Two upright guide rods of 19.05 mm diameter steer the plates of a weight stack. Each rod's foot stands loosely in the floor base, and its top must be held under the flat steel top tube of the tower. The rod arrives leaning back by 6 degrees, already loaded with plates, and swings forward into place. A 6.6 mm hole crosses it from front to back, 12 mm below the tube, for an M6 screw that also bears the rod's weight of about 31 N. On one rod the screw can only be put in from behind, and no nut can be reached in front. The tower is powder coated after welding. With two in each machine, 800 are needed a year.

The rod has to enter sideways, so a closed ring is out. I saw 24 mm lengths of thick mild steel tube, 31.75 mm outside and 19.05 mm inside, and mill the back away. The cut lies 2 mm short of the centre line. With less than half the bore left, the lips cannot pinch the rod, even with powder on them, and it beds against the front.

The screw hole is at mid-height, 12 mm from the top, to match the rod. It is tapped M6 through the 6.35 mm wall, about one screw diameter of thread, so a screw from behind needs no nut. The 31 N it bears is trivial for M6. The sawn upper end sits flat on the tower's tube, and the thick wall gives the weld a solid edge.

The model, in CadQuery:

```python
"""Rod socket. Open at the back, so that the rod swings in"""

import cadquery as cq

INCH = 25.4
SOCKET_D, SOCKET_L, SOCKET_CUT = 1.25 * INCH, 24, 2
ROD_D = 0.75 * INCH

back = cq.Workplane("XY", origin=(0, -SOCKET_CUT, 0)).box(
    2 * SOCKET_D, SOCKET_D, SOCKET_L, centered=(True, False, False)
)

socket = (
    cq.Workplane("XY")
    .circle(SOCKET_D / 2)
    .circle(ROD_D / 2)
    .extrude(SOCKET_L)
    .cut(back)
)

screw_hole = (
    cq.Workplane("XZ", origin=(0, 0, SOCKET_L / 2))
    .circle(6 / 2)  # M6
    .extrude(SOCKET_D)
)

result = socket.cut(screw_hole)
```
